At each end of a wooden games box a wall closes the card room and holds up the top, on which someone may lean with 200 N directly above. Taking the rear wall's front face as y = 0, its rebate goes 2 mm further back, and the groove of a sliding lid, which must stay clear, begins 77.6 mm in front; the plates above and below are 30 mm apart with housings 2 mm deep. The outer face is fixed, up to 10 mm of thickness is free inward, and 2,000 a year are wanted for heated rooms.

Nothing here asks for more than a plain block, which a saw can cut from planed strip: mahogany, 6 x 79.4 x 34 mm, grain along the 79.4 mm.

The height is the 30 mm room plus 2 mm in each plate. The length runs from the floor of the rear wall's rebate to 77.4 mm in front of that wall, which keeps the end 0.2 mm behind the lid's groove.

With the whole 200 N on it, the wall carries 200 / (6 x 79.4) = 0.4 MPa across the grain, far below what crushes mahogany. The 6 mm is thus chosen for a sound glue joint, not for strength. The block has no left or right hand.

The model, in CadQuery:

```python
"""End wall. The solid has y = 0 at its front end, 77.4 mm in front of the rear wall's front face, and y runs backward.
REAR_Y, LID_Y and CROSS_Y count from the middle of the case instead."""

import cadquery as cq

ROOM_H = 30
CASE_W = 88
WALL_T = 6
HOUSING = 2
SETBACK = 0.2  # of end walls and partitions behind the lids' groove
LID_T = 4
LID_PLAY = 0.4
WALL_H = ROOM_H + 2 * HOUSING
REAR_Y = CASE_W / 2 - WALL_T
LID_Y = LID_T - CASE_W / 2  # back of lids and drawer front
CROSS_Y = LID_Y + LID_PLAY + SETBACK  # front of end walls and partitions
CROSS_L = REAR_Y + HOUSING - CROSS_Y

result = cq.Workplane("XY").box(WALL_T, CROSS_L, WALL_H, centered=(True, False, True))
```
